When a suction cup pulls, its rubber neck tries to spread and slip off the metal spigot inside it; this part holds the neck together from outside. Measured up from the cup's 32 mm wide shoulder, the neck has a groove of 23.7 mm diameter from 0 to 3.9 mm, then a bead of 25.4 mm diameter up to 7.5 mm. The part is pushed down over that bead by hand, while the neck is still empty, and must then stay in the groove. The cup's 96 N pull can press the rubber outward at up to 2.5 MPa, indoors at 5 to 60 °C with traces of oil, and 5,000 are needed a year.

The part has to be stiff in hoop tension yet slip over a bead wider than its seat. A closed ring of injection-moulded PA6 does this and stands oil.

The bore is 23.5 mm, 0.2 mm under the groove's floor, so the ring sits without rattle. At 3.6 mm high it leaves 0.3 mm free in the groove. The outside is 27 mm, well within the shoulder.

The underside opens at 30 degrees to a 25.7 mm mouth. That is wider than the 25.4 mm bead, so the ring centres itself and squeezes the rubber in as it is pushed down. The square upper end of the bore then lies under the bead.

The section is 5.2 mm². At 2.5 MPa the hoop stress is 2.5 × 11.75 × 3.6 / 5.2 = 20 MPa, which PA6 carries. The walls have 0.5 degree draft, and the bore widens towards the mouth, so a plain core draws out downward.

The part in CadQuery (millimetres):

```python
"""Ring."""

from math import radians, tan
import cadquery as cq

RING_D, RING_H, RING_ROUND = 27, 3.6, 0.25
RING_BORE = 23.5
RING_MOUTH_D, RING_LEAD_ANGLE = 25.7, 30  # wider than the neck's bead, which it centres and draws in
DRAFT = 0.5  # of the moulded plastics


def lean(height):
    """How far a drafted wall of this height leans in."""
    return height * tan(radians(DRAFT))


top_edge = (RING_D / 2 - lean(RING_H), RING_H)
lead_h = (RING_MOUTH_D - RING_BORE) / 2 / tan(radians(RING_LEAD_ANGLE))
throat = (RING_BORE / 2 + lean(RING_H - lead_h), lead_h)
ring = (
    cq.Workplane("XZ")
    .polyline([(RING_MOUTH_D / 2, 0), (RING_D / 2, 0), top_edge, (RING_BORE / 2, RING_H), throat])
    .close()
    .revolve(360, (0, 0), (0, 1))
    .faces(">Z")
    .edges(cq.selectors.RadiusNthSelector(-1))
    .fillet(RING_ROUND)
)

result = ring
```
